A brittle, porous grinding wheel is clamped between two steel flanges, and a cushion is needed between each flange and the wheel's flat side. Measured about the wheel's axis, the flanges are 50.8 to 75 mm across and bear only on an outer ring 3 to 5 mm wide. The wheel's bore is 25.5 mm, and a reducer measuring 25.57 mm over its ribs must pass through the cushion. Surface grains are about 0.18 mm across. The nut pulls with 2,000 N, and the cushion must pass up to 2.5 N m to the wheel. There is up to 1.9 mm of room on each side. It stays dry, is fixed to the wheel before packing, and 100,000 are used a year.

The cushion has to give way over high grains yet still carry torque by friction. Card does both and takes glue. At 0.5 mm it is nearly three grains thick.

The narrowest bearing ring on the smallest flange has an area of π × 47.8 × 3 = 450 mm², so the card sees 4.4 MPa. With an assumed friction of 0.2, one face passes at least 9 N m, well over the 2.5 N m needed.

The outside is 82.55 mm, which leaves 3.8 mm beyond the largest flange all round. The hole is 26 mm: 0.25 mm a side clear of the bore, and 0.2 mm clear of the reducer's ribs. Gluing must hold it central to keep those gaps.

A flat ring with no front or back can be cut from reel board, hole and outline in one stroke. The same die serves both sides of the wheel.

The model, in OpenSCAD:

```openscad
// Blotter. Board ring that spreads a flange's grip and passes its torque to the body.

$fn = 192;

INCH = 25.4;
BLOTTER_D = 3.25 * INCH;
BLOTTER_HOLE_D = 26;
BLOTTER_T = 0.5;

module blotter() {
    linear_extrude(BLOTTER_T)
        difference() {
            circle(d = BLOTTER_D);
            circle(d = BLOTTER_HOLE_D);
        }
}

blotter();
```
